An electrical cabinet of about 200 kg rolls on four castors until it is joined to its machine, and this plate closes its foot and carries the castors. It goes into the bottom of a plinth of 2 mm sheet, 402 x 876 mm inside, whose bends have 2 mm inside radii. The castors have 100 mm wheels, heads 75 mm across and M12 stems 15 mm long; their axles trail 30 mm behind the stems. On an uneven floor two of them, on a diagonal, may carry nearly everything, about 1000 N each. The cabinet is tall, so it should stand as wide as it can. Forty are needed a year.

Standing wide means castors near the corners. I put the stems 300 x 760 mm apart, 51 mm from the long edges and 58 mm from the short ones, so the 75 mm heads stay fully under the plate.

The plate is flat S235, 402 x 876 mm, laser-cut, with corners that fit the plinth's bends. It is welded in and coated with the cabinet.

The castors set the thickness. When a wheel is turned inward, its 1000 N acts 30 mm further in than the stem, 81 mm from the welded edge. Spread over about 100 mm of plate, that gives roughly 135 MPa at 6 mm, against a yield of 235 MPa. At 3 mm it would be about 540 MPa, beyond yield. The 6 mm also gives the M12 stems some three turns of thread, tapped straight into the plate. That is short, but the weight presses the heads against the plate and hardly loads the threads.

The model, in OpenSCAD:

```openscad
// Cabinet base, in the machine's coordinates: z runs up from the floor, and the plate's underside lies at PLINTH_Z.

$fn = 96;

SHEET = 2;  // the plinth's sheet, and the inside radius of its bends
CAB_X = [-3016, -2610];
CAB_Y = 440;
PLINTH_Z = 140;
CAB_BASE_T = 6;
CASTOR_STEM = 12;
CASTOR_SPREAD = [300, 760];
CAB_MID_X = (CAB_X[0] + CAB_X[1]) / 2;
eps = 0.1;

module rounded_rectangle(size, r) {
    offset(r) square([size[0] - 2 * r, size[1] - 2 * r], center = true);
}

module castor_holes(d, spread) {
    for (u = [-1, 1], v = [-1, 1])
        translate([u * spread[0] / 2, v * spread[1] / 2, -eps])
            cylinder(d = d, h = CAB_BASE_T + 2 * eps);
}

translate([CAB_MID_X, 0, PLINTH_Z])
    difference() {
        linear_extrude(CAB_BASE_T)
            rounded_rectangle([CAB_X[1] - CAB_X[0] - 2 * SHEET, 2 * (CAB_Y - SHEET)], SHEET);
        castor_holes(CASTOR_STEM, CASTOR_SPREAD);
    }
```
